Inside this part a piston travels 310 mm at 60 mm/s, and it must be kept from turning against 2.3 N m. The piston runs on rings of 39.9 mm and has two keys, 5.95 mm wide, that reach 22.2 mm from the axis at left and right. The block behind and the cap in front are 405 mm apart, 53 mm square, and have 39.9 x 4 mm spigots; M6 screws on a 38 mm square reach 14.5 mm in from the rear and 17 mm from the front. On top, two rows of drop-in switches, 2.9 mm wide for 4 mm C-slots, sit 17 mm apart, under a motor that hangs 35 mm above the axis. An M6 vent plug with a 5 mm thread enters from below, 57.5 mm from the rear end, and must stay clear of the piston. A crash on the front cap pulls with 2.46 kN. Dry indoor air; 500 a year.

Nearly every feature runs the full length, so the part is cut from one aluminium profile in 6063-T6. The bore is drawn to 40 mm H11, which the piston's rings accept without further boring.

The outside is 52 mm square, which leaves 6 mm of wall above and below the bore. The keyways are 6.3 mm wide and reach 22.6 mm from the axis, with 3.4 mm of wall left outside them. Each key presses with 2,300 / (2 × 21) = 55 N. The switch slots come within 2.7 mm of the bore. A crash at the front puts about 2 MPa in the section.

Four 5 mm channels in the profile are the core holes for the M6 threads, tapped 20 mm deep at each end. Both ends are milled in one holding, so they are parallel. The bore's mouths are chamfered for the spigots and rings.

The plug's head seats on the flat underside, so its 5 mm thread stops 1 mm short of the bore.

CAD program (build123d, mm):

```python
"""Barrel."""

import math
from build123d import *

SPARE = 5  # travel left before each buffer
ROD_OUT = 11
PITCH = {4: 0.7, 6: 1.0, 8: 1.25}  # ISO coarse
LEAD_IN = 0.5
BARREL_W, BARREL_R, BARREL_L = 52, 6.5, 405
BORE = 40  # H11, as the cylinder profile is drawn
TIE_SQUARE = 38  # ISO 15552, size 40
TIE_THREAD_L = 20
FLUTE_X, FLUTE_W, FLUTE_DEPTH, FLUTE_R = 17.3, 3, 1.4, 1
SLOT_X, SLOT_W = 8.5, 3.2
SLOT_D, SLOT_DEPTH = 4.3, 4.8  # 4 mm C-slot for drop-in cylinder switches, 2.9 wide, which go in from above
KEYWAY_W, KEYWAY_TO = 6.3, 22.6
PROFILE_R = 0.4
PLUG_D = 6
SPIGOT_L = 4
BLOCK_SHOWS = 36
NUT_L = 30
NIPPLE_Z = 14.5
REAR_BUFFER_T = 6
REAR_BUFFER_IN = 2
BARREL_AT = BLOCK_SHOWS
REAR_BUFFER_AT = BARREL_AT + SPIGOT_L - REAR_BUFFER_IN
NUT_AT = REAR_BUFFER_AT + REAR_BUFFER_T + SPARE + ROD_OUT
PISTON_AT = NUT_AT + NUT_L
PLUG_Z = PISTON_AT - ROD_OUT + NIPPLE_Z - BARREL_AT


def corners(width, height, mid=0):
    return [(x * width / 2, mid + y * height / 2) for x, y in ((1, 1), (-1, 1), (-1, -1), (1, -1))]


TIES = corners(TIE_SQUARE, TIE_SQUARE)
UP = (Align.CENTER, Align.CENTER, Align.MIN)


def radial(angle, r, z):
    """A plane that faces outward at that angle about z."""
    way = Vector(math.cos(math.radians(angle)), math.sin(math.radians(angle)), 0)
    return Plane(way * r + Vector(0, 0, z), x_dir=(0, 0, 1), z_dir=way)


def barrel_section():
    """The extruded profile, without its four screw channels."""
    face = BARREL_W / 2
    with BuildSketch() as section:
        RectangleRounded(BARREL_W, BARREL_W, BARREL_R)
        with PolarLocations(0, 4):
            with Locations((FLUTE_X, face), (-FLUTE_X, face)):
                Polygon((-FLUTE_W / 2, 0), (0, -FLUTE_DEPTH), (FLUTE_W / 2, 0), align=None, mode=Mode.SUBTRACT)
        fillet([v for v in section.vertices() if min(abs(v.X), abs(v.Y)) < FLUTE_X + FLUTE_W / 2 + 0.01], FLUTE_R)
        with Locations((SLOT_X, face), (-SLOT_X, face)):
            Rectangle(SLOT_W, SLOT_DEPTH, mode=Mode.SUBTRACT)
            with Locations((0, SLOT_D / 2 - SLOT_DEPTH)):
                Circle(SLOT_D / 2, mode=Mode.SUBTRACT)
        fillet([v for v in section.vertices() if abs(abs(abs(v.X) - SLOT_X) - SLOT_W / 2) < 0.01], PROFILE_R)
        Circle(BORE / 2, mode=Mode.SUBTRACT)
        RectangleRounded(2 * KEYWAY_TO, KEYWAY_W, PROFILE_R, mode=Mode.SUBTRACT)
    return section.sketch


with BuildPart() as barrel:
    extrude(barrel_section(), amount=BARREL_L)
    with Locations(*TIES):
        Cylinder((6 - PITCH[6]) / 2, BARREL_L, align=UP, mode=Mode.SUBTRACT)
    with Locations(Plane.XY, Location((0, 0, BARREL_L), (180, 0, 0))):
        Cone(BORE / 2 + LEAD_IN, BORE / 2 - LEAD_IN, 2 * LEAD_IN, align=UP, mode=Mode.SUBTRACT)
        with Locations(*TIES):  # M6
            Cylinder(6 / 2, TIE_THREAD_L, align=UP, mode=Mode.SUBTRACT)
    with Locations(radial(270, BORE / 2 - 1, PLUG_Z)):
        Cylinder(PLUG_D / 2, BARREL_W / 2, align=UP, mode=Mode.SUBTRACT)

result = barrel.part
```
